- Stops a robot's upper arm at the forward end of its travel if a drive runs away.
- It is glued into a pocket in the floor of an aluminium fork: 66 × 120 mm, corners R22.
- Datum: the middle of the pocket's floor. The fork's curved floor lies about 17 mm above it there, 9 at the rear edge and 4 at the front edge.
- The arm passes close above, so nothing may stand proud of the fork's floor.
- Blow: 150 J, taken within 8 mm and 39 kN. The arm lands across the middle.
- Dust must not gather in the pocket.
- One per robot, 400 a year; changed after a crash.

Rubber hardly changes its volume, so a block that filled the pocket would have nowhere to go and would hit like a solid. The buffer therefore has two jobs in one piece.

A rib of 22 × 90 mm takes the blow: 39 kN over that area is 20 MPa, and ½ × 39 kN × 8 mm covers the 150 J. Round the rib is empty space. Crushed by 8 of its 17 mm, the rib swells to nearly twice its area, and the hollow of 59 × 113 mm has room for that.

A 3 mm skin, which thins to about 2 mm where the floor falls steeply in front of the rib, joins the rib's top to the pocket's edge. It follows the fork's curved floor, lies flush with it and keeps dust out. The outline is 0.5 mm smaller than the pocket all round.

I cast it in polyurethane of 95 Shore A in a closed mould, which forms rib and skin together.

The model, in CadQuery:

```python
"""Front buffer."""

import math
import cadquery as cq

SADDLE_ROWS = [(-125, 267, 8), (-60, 279, 6), (-10, 280, 6), (35, 271, 8), (55, 270, 9), (72, 263.5, 12), (87, 247, 22), (102, 233, 29), (125, 215, 34)]  # floor of the turret's fork: x, z, corner radius
CHEEK = 72
STOP_WIDTH, STOP_LENGTH, STOP_HEIGHT = 22, 90, 18
FRONT_SEAT = (63, 249, 24)  # x, z, tilt
# the front pocket and its buffer
INLAY_SIZE, INLAY_R = (66, 120), 22
INLAY_GAP, INLAY_SKIN, INLAY_RIB_X = 0.5, 3, -4


def slab(size, r, height):
    """A prism on a rounded rectangle."""
    return cq.Workplane("XY").rect(*size).extrude(height).edges("|Z").fillet(r)


def even(rows, count):
    """Rows at even steps, on curves that pass through the given ones and never overshoot them."""
    steps = [math.hypot(b[0] - a[0], max(abs(v - u) for u, v in zip(a[1:], b[1:]))) for a, b in zip(rows, rows[1:])]
    rates = [[(v - u) / h for u, v in zip(a, b)] for a, b, h in zip(rows, rows[1:], steps)]
    inner = [[2 * p * q / (p + q) if p * q > 0 else 0 for p, q in zip(a, b)] for a, b in zip(rates, rates[1:])]
    slopes, out = [rates[0], *inner, rates[-1]], []
    for i in range(count):
        s, k = i * sum(steps) / (count - 1), 0
        while k < len(steps) - 1 and s > steps[k]:
            s, k = s - steps[k], k + 1
        t, h = s / steps[k], steps[k]
        out.append([(1 + 2 * t) * (1 - t) ** 2 * a + t * (1 - t) ** 2 * h * p + t * t * (3 - 2 * t) * b + t * t * (t - 1) * h * q
                    for a, b, p, q in zip(rows[k], rows[k + 1], slopes[k], slopes[k + 1])])
    return out


def saddle(wall=0):
    """The gap between the turret's cheeks, or with wall that much more, in the pocket's frame."""
    wires = []
    for x, z, r in even(SADDLE_ROWS, 24):
        outline = cq.Face.makePlane(300, 2 * (CHEEK + wall))
        outline = outline.fillet2D(r + wall, outline.Vertices())
        plane = cq.Plane(origin=(x, 0, z - 1.1 * wall + 150), xDir=(0, 1, 0), normal=(1, 0, 0))
        wires.append(outline.moved(plane.location).outerWire())
    x, z, tilt = FRONT_SEAT
    return (
        cq.Workplane(obj=cq.Solid.makeLoft(wires))
        .translate((-x, 0, -z))
        .rotate((0, 0, 0), (0, 1, 0), -tilt)
    )


def inlay_plan(more):
    """A prism on the front pocket's outline, grown all round by more, in the pocket's frame."""
    return slab([side + 2 * more for side in INLAY_SIZE], INLAY_R + more, 2 * STOP_HEIGHT)


def inlay_hollow():
    """The room under the front buffer's skin, round its rib."""
    rib = slab((STOP_WIDTH, STOP_LENGTH), STOP_WIDTH / 4, 2 * STOP_HEIGHT).translate((INLAY_RIB_X, 0, 0))
    return inlay_plan(-INLAY_GAP - INLAY_SKIN).cut(saddle(INLAY_SKIN)).cut(rib)


result = inlay_plan(-INLAY_GAP).cut(saddle()).cut(inlay_hollow())
```
